A welding robot stands on a box-shaped steel column. Two side walls are settled, and this part closes the box at front and rear.

- Side walls: 6 mm steel, 475 mm long and 460 mm high, with their inner faces 358 mm apart. The closed box must be flush with their ends.
- Above and below: 20 mm steel plates, 460 mm apart, which overhang the column all round.
- Loads on the column: 2.5 kN of weight, 2 kN m of tipping fore and aft, and 815 N m of twist.
- The column becomes one permanent, rigid piece and stands in a workshop with spatter and grinding dust.
- Needed: 2,000 a year, two for each robot.

The neighbours fix the outline at 358 × 460 mm, so only material and thickness are mine. Under tipping, the two end walls work like the flanges of a beam. Each carries 2,000 / 0.469 = 4.3 kN on 358 × 6 mm, or 2 N/mm². Twist adds less than 1 N/mm². Strength would allow a much thinner sheet.

I still take 6 mm. The wall is welded to 20 mm plates, where thin sheet would burn through or warp, and at the corners it then meets side walls of its own thickness. S235 welds without preheating and is strong enough many times over.

The blank is laser-cut, with square corners and no holes. All four edges end up in welds, so none needs breaking. Paint follows once the column is welded, because it would spoil the seams.

The part in build123d (millimetres):

```python
"""Column end."""

import math
from types import SimpleNamespace
from build123d import *

UP = (0, 0, 1)
FRONT = (1, 0, 0)
FAR = (0, 1, 0)
PEDESTAL_HEIGHT = 500
PLATE = (645, 510, 20)
COLUMN, COLUMN_WALL = (475, 370), 6  # wall
COLUMN_HEIGHT = PEDESTAL_HEIGHT - 2 * PLATE[2]


def polar(r, angle, centre=(0, 0)):
    return centre[0] + r * math.cos(math.radians(angle)), centre[1] + r * math.sin(math.radians(angle))


def heading(a, b):
    return math.degrees(math.atan2(b[1] - a[1], b[0] - a[0]))


def wrap(circles, inset=0):
    """The outline drawn anticlockwise round circles (x, y, r); a negative r is a hollow corner."""
    circles = [(x, y, r - inset) for x, y, r in circles]
    pairs = list(zip(circles, circles[1:] + circles[:1]))
    normals = [heading(a, b) - math.degrees(math.acos((a[2] - b[2]) / math.dist(a[:2], b[:2]))) for a, b in pairs]
    with BuildSketch() as sketch:
        with BuildLine():
            for k, (a, b) in enumerate(pairs):
                start, end = normals[k - 1], normals[k]
                swing = (end - start) % 360 if a[2] > 0 else -((start - end) % 360)
                if a[2]:
                    ThreePointArc(*(polar(a[2], start + swing * t, a) for t in (0, 0.5, 1)))
                Line(polar(a[2], end, a), polar(b[2], end, b))
        make_face()
    return sketch.sketch


def rounded(corners, inset=0):
    """A polygon through corners (x, y, radius), anticlockwise."""
    circles = []
    for before, corner, after in zip(corners[-1:] + corners, corners, corners[1:] + corners[:1]):
        bend = (heading(corner, after) - heading(before, corner) + 180) % 360 - 180
        r = math.copysign(max(corner[2] - math.copysign(1, bend) * inset, 1), bend) if corner[2] else 0
        circles.append((*polar((r + inset) / math.cos(math.radians(bend / 2)), heading(before, corner) + bend / 2 + 90, corner), r))
    return wrap(circles)


def oblong(x0, x1, y0, y1, r, inset=0):
    return rounded([(x0, y0, r), (x1, y0, r), (x1, y1, r), (x0, y1, r)], inset)


def centred(length, width, r):
    return oblong(-length / 2, length / 2, -width / 2, width / 2, r)


def level(axis, value):
    """The sketch plane across an axis: (y, z) for X, (x, z) for Y, (x, y) for Z."""
    return {"X": Plane.YZ.offset(value), "Y": Plane.XZ.offset(-value), "Z": Plane.XY.offset(value)}[axis]


FEATURES = []  # the machined features, in the order in which they were cut


def note(kind, **sizes):
    FEATURES.append(SimpleNamespace(kind=kind, **sizes))


def slab(sketch, axis, start, end, mode=Mode.ADD):
    return extrude(level(axis, start) * sketch, end - start, dir={"X": FRONT, "Y": FAR, "Z": UP}[axis], mode=mode)


def plate(sketch, thickness):
    slab(sketch, "Z", 0, thickness)
    note("plate", sketch=sketch, thickness=thickness)


with BuildPart() as part:
    plate(centred(COLUMN[1] - 2 * COLUMN_WALL, COLUMN_HEIGHT, 0), COLUMN_WALL)

result = part.part
```
